- Lifting point on the upright face of a welded steel stand, for placing a coil feeder by crane.
- The face is 10 mm mild steel. The table above it overhangs by 4 mm, and the sling must pass it.
- Slings hang upright from a lifting frame. Their hooks have noses up to 45 mm thick.
- Two of these points are on the stand's front face and two on its rear face. At the rear, an electrical box stands between them, 8 mm from the side of each plate. It covers the whole height of the plates and reaches 228 mm out from the face.
- The machine weighs 2,300 kg and hangs from four such points and an eye at its other end. To be safe, assume that two of the four carry it all: 11.3 kN each.
- Used a few times in the machine's life; otherwise it stands in a gangway, so no sharp corners at its outer end.
- 240 a year.

With an upright pull beside the wall, a plate that stands on edge is loaded in its own plane. I cut it from 20 mm S235 and weld it to the stand.

The eye is 54 mm, to pass the 45 mm hook. Its centre is 49 mm from the wall, so the sling hangs clear of the table's edge while the lever stays short. At the wall, 11.3 kN x 49 mm is 554 N m; the foot is 124 mm high and takes that with 11 MPa.

On the rear face the rear pair couldn't be hooked: the electrical box leaves 8 mm behind the plate, and the hook's nose needs more than 45 mm. So I ask the stand's designer to weld these two round the rear corners, on the stand's end faces, where both sides of the plate are free. The table overhangs those faces by up to 19 mm. An eye 34 mm from the wall, enough at the front, would hang the sling 15 mm from the table's edge, less than half the hook's thickness; 49 mm leaves 30 mm. The front pair has the same plate, so that the two kinds can't be mixed up.

The end face at the exit is only 8 mm thick and would bend under the foot away from the corner. Both plates are therefore to stand right at the corners, flush with the rear face, and to be welded to both walls. Half of the foot then stands on the edge of the stand's 10 mm rear plate, which takes the 554 N m with 22 MPa even alone. The rear eyes lie 69 mm farther out at each end than the front ones, and the lifting frame must be set to that, so that its slings still hang upright.

The critical place is the strip over the eye, 18 mm high and 20 mm thick. Taken as a short beam held at both ends, it sees about 95 MPa, well below yield.

The outer end is rounded by 44 mm, nearly concentric with the eye, which keeps the rim even and leaves no corner in the gangway. The profile is laser cut in one pass, with no machining.

CAD program (build123d, mm):

```python
"""Lifting lug, drawn lying flat: x = 0 is the face of the stand, and y points up."""

from math import acos, sin, tan
from build123d import *

CUT = Mode.SUBTRACT


def span(size):
    return tuple(sorted(size)) if isinstance(size, tuple) else (-size / 2, size / 2)


def across(axis, size):
    """The sketch plane at the start of a span, for Y at its end, and the span's length."""
    low, high = span(size)
    return {"X": Plane.YZ.offset(low), "Y": Plane.XZ.offset(-high), "Z": Plane.XY.offset(low)}[axis], high - low


def outline(points, plane=Plane.XY):
    """A closed sketch through (u, v) or (u, v, corner radius)."""
    turns = []
    for before, at, after in zip(points[-1:] + points[:-1], points, points[1:] + points[:1]):
        p, r = Vector(*at[:2]), at[2] if len(at) > 2 else 0
        a, b = (Vector(*before[:2]) - p).normalized(), (Vector(*after[:2]) - p).normalized()
        half = acos(max(-1, min(1, a.dot(b)))) / 2
        turns.append([p + a * (r / tan(half)), p + (a + b).normalized() * (r / sin(half) - r), p + b * (r / tan(half))] if r else [p])
    with BuildSketch(plane) as sketch:
        with BuildLine():
            for turn, following in zip(turns, turns[1:] + turns[:1]):
                if len(turn) == 3:
                    ThreePointArc(*turn)
                if (following[0] - turn[-1]).length > 1e-6:
                    Line(turn[-1], following[0])
        make_face()
    return sketch.sketch


def plate(points, size, axis="Z", mode=Mode.ADD):
    plane, length = across(axis, size)
    extrude(outline(points, plane), length, dir=plane.z_dir, mode=mode)


def boss(d, size, at=((0, 0),), axis="Z", mode=Mode.ADD):
    plane, length = across(axis, size)
    with Locations(*[plane.location * Pos(u, v, length / 2) for u, v in at]):
        Cylinder(d / 2, length, mode=mode)


def drill(d, size, at=((0, 0),), axis="Z"):
    boss(d, size, at, axis, CUT)


with BuildPart() as p:
    plate([(0, -62), (14, -62), (24, -45, 12), (93, -45, 44), (93, 45, 44), (24, 45, 12), (14, 62), (0, 62)], 20)
    drill(54, 20, [(49, 0)])  # clear of the table, which overhangs the end faces by up to 19

result = p.part
```
